Six lamps on each sewer crawler need a clear cover, which makes 900 a year. Each lamp board sits in a round-ended pocket, 31 mm long and 10 wide, milled into aluminium, with its surface 4.4 mm below the outer face. The cover must lie flush with that face, in a seat that will be milled to suit it, and keep out water at 1 bar between −10 and 50 °C. No gas pressure reaches it from behind.

A flat sheet is enough: the pocket is narrow, and the water presses the window on to its seat. At 2 mm thick over a 10 mm span the stress is 0.75 × 0.1 × (10/2)² = 1.9 MPa, low for acrylic. It also leaves 2.4 mm above the lamp board.

Glass would take scratches better, but would have to be ground to this outline. Acrylic is laser-cut from sheet in one pass, without a tool.

The outline follows the pocket with 0.9 mm more all round, so it is 32.8 × 11.8 with round ends. This border is the bonding ledge. Over 60 °C acrylic grows about 0.1 mm more than aluminium along that length, so the seat should leave a gap round the edge, filled with elastic adhesive. The shape is the same from either face and either end, and can't be fitted the wrong way round.

CAD program (OpenSCAD, mm):

```openscad
// Lamp window.

$fn = 96;

LAMP_L = 21;
LAMP_R = 5;
WINDOW_T = 2;
WINDOW_LEDGE = 0.9;

module stadium(length, r) {
    hull()
        for (x = [-length / 2, length / 2])
            translate([x, 0])
                circle(r);
}

module lamp_window_outline() {
    stadium(LAMP_L, LAMP_R + WINDOW_LEDGE);
}

linear_extrude(WINDOW_T)
    lamp_window_outline();
```
